A press cylinder with an M64x2 outside thread is held in the press's head by two of these, one below and one above. The lower one bears up against a plate with a 65 mm hole, under which 30 mm of thread hangs down, and takes the full pressing force of up to 103 kN; the upper one locks the cylinder by bearing down on two bars 70 mm apart, with 40 mm of height free above them. To get there, the upper one is lowered flat between two uprights 88 mm apart and slid along the bars. Both are tightened by hand tool in a cramped space, and 4,000 are needed a year.

The outside diameter is caught between two neighbours. It must pass uprights 88 mm apart, yet overlap bars 70 mm apart. At 86 mm it passes with 1 mm a side and rests 8 mm on each bar.

The nut is turned from C45 tube, which saves boring out a 62 mm core. It is 25 mm high, which fits both the 30 mm of thread below the plate and the 40 mm above the bars. Thread shear is 103,000 N / (π x 63 x 12.5) mm² = 42 MPa, taking half the height as steel. On the plate, the ring outside the 65 mm hole, less chamfer and slots, carries 103,000 N / 1,940 mm² = 53 MPa.

A hexagon that passes the 88 mm gap might rest only 3 mm on a bar, so six slots, 10 mm wide and 4 mm deep, take a hook spanner. They leave 7 mm of wall over the thread and have rounded bottom corners. The outer edges are chamfered 1.5 mm.

CAD program (FreeCAD, mm):

```python
"""Round nut."""

import FreeCAD as App
import Part
from FreeCAD import Vector

M64_FINE = (64, 2)
NUT_D, NUT_H, SLOT_W, SLOT_DEPTH, SLOT_R, NUT_SLOTS = 86, 25, 10, 4, 3.2, 6


def spanner_slots(d, height, count):
    slot = Part.makeBox(2 * SLOT_DEPTH, SLOT_W, height + 2,
                        Vector(d / 2 - SLOT_DEPTH, -SLOT_W / 2, -1))
    upright = [e for e in slot.Edges if e.BoundBox.ZLength > height]
    slot = slot.makeFillet(SLOT_R, upright)
    return [slot.rotated(Vector(0, 0, 0), Vector(0, 0, 1), i * 360 / count)
            for i in range(count)]


nut = Part.makeCylinder(NUT_D / 2, NUT_H)
nut = nut.makeChamfer(1.5, [e for e in nut.Edges if isinstance(e.Curve, Part.Circle)])
nut = nut.cut(Part.makeCylinder(M64_FINE[0] / 2, NUT_H + 2, Vector(0, 0, -1)))
nut = nut.cut(spanner_slots(NUT_D, NUT_H, NUT_SLOTS))

result = nut
Part.show(result)
```
